In one cheek of a robot's wrist, three gears in a row carry the last axis past a joint. This is the gear at both ends of the row, so a robot has two and we need 2,000 a year.

Zero is the outer face of the ball bearing next to it. On the bearing's inner ring lies a 2 mm shim, 15 mm across. The shaft is 12 mm, ends at 23.5 mm, and has a square-ended 4 × 4 × 10 key centred at 14 mm, sunk by 2.5 mm. A washer and end screw pull the gear against the shim. The screws that hold the bearing, with their washers, stand up to 5 mm high round the shaft, from 12.5 mm off its axis.

The middle gear has module 1.25 and 40 teeth, from 14 to 24 mm, on an axis 42.5 mm away. The housing wall is 21 mm from the shaft's axis. Torque peaks at 5.5 Nm both ways, at 2,500 rpm, in grease.

The middle gear and the 42.5 mm between the axes give 28 teeth. The tips are 37.5 mm across and clear the wall by 2.2 mm.

The teeth have to lie 14 mm above the bearing, so a hub 20 mm across reaches down to the shim. It passes inside the screw heads. Together hub and teeth make a 22 mm long bore, which steadies a gear only 10 mm wide, and the key sits half in each.

The load is small: 5,500 / 17.5 = 314 N at the teeth, about 70 MPa of bending. Wear in grease matters more, so the gear is 16MnCr5, hobbed and case-hardened.

The bore is ground to 12.03 mm. The gear then slides on without hammering on the bearing, and retaining compound takes up the play. It ends 0.5 mm beyond the shaft, so the end washer bears on the gear.

The part in CadQuery (millimetres):

```python
"""Spur gear. z runs outward along the shaft; the bearing's outer face, the brief's zero, is at z = 52."""

import math
import cadquery as cq

HUB_PLAY = 0.03
KEY_W, KEY_H, KEY_SUNK = 4, 4, 2.5
SHIM_T = 2
BACKLASH = 0.04  # of a mesh, in modules; each gear gives half
SPUR_MODULE = 1.25
SPUR_TEETH = 28
SPUR_FACE = 10
SPUR_Y = 66
SPUR_HUB = 20
TRAIN_FLOOR = 52
MITRE_BORE = 12


def polar(radius, angle):
    return radius * math.cos(math.radians(angle)), radius * math.sin(math.radians(angle))


def flank(module, teeth):
    """(radius, half angle of the tooth) from root to tip of a 20 degree involute."""
    pitch = module * teeth / 2
    base = pitch * math.cos(math.radians(20))

    def roll(r):
        a = math.acos(min(base / r, 1))
        return math.tan(a) - a

    half = (math.pi - BACKLASH) * module / (4 * pitch) + roll(pitch)
    radii = [pitch + module * h for h in (-1.25, -0.65, 0.4, 1)]
    return [(r, half - roll(r)) for r in radii]


def gear_line(plane, module, teeth):
    side = flank(module, teeth)
    root, root_half = side[0][0], math.degrees(side[0][1])
    line = plane.moveTo(*polar(root, -root_half))
    for k in range(teeth):
        a = 360 / teeth * k
        up, down = ([polar(r, a + s * math.degrees(h)) for r, h in side] for s in (-1, 1))
        line = (
            line.lineTo(*up[1])
            .threePointArc(up[2], up[3])
            .lineTo(*down[3])
            .threePointArc(down[2], down[1])
            .lineTo(*down[0])
        )
        if k < teeth - 1:
            line = line.lineTo(*polar(root, a + 360 / teeth - root_half))
    return line.close()


SPUR_TOP = SPUR_Y + SPUR_FACE
SPUR_FOOT = TRAIN_FLOOR + SHIM_T
SPUR_BORE = MITRE_BORE + HUB_PLAY

gear = gear_line(cq.Workplane("XY", origin=(0, 0, SPUR_Y)), SPUR_MODULE, SPUR_TEETH).extrude(SPUR_FACE)
hub = cq.Workplane("XY", origin=(0, 0, SPUR_FOOT)).circle(SPUR_HUB / 2).extrude(SPUR_Y - SPUR_FOOT)
keyway = cq.Workplane("XY", origin=(0, 0, SPUR_FOOT)).box(
    MITRE_BORE / 2 + KEY_H - KEY_SUNK + 0.3, KEY_W, SPUR_TOP - SPUR_FOOT, centered=(False, True, False)
)

result = (
    gear.union(hub)
    .faces("<Z")
    .workplane(origin=(0, 0, SPUR_FOOT))
    .hole(SPUR_BORE)
    .faces("<Z")
    .edges(cq.selectors.RadiusNthSelector(0))
    .chamfer(0.3)
    .cut(keyway)
)
```
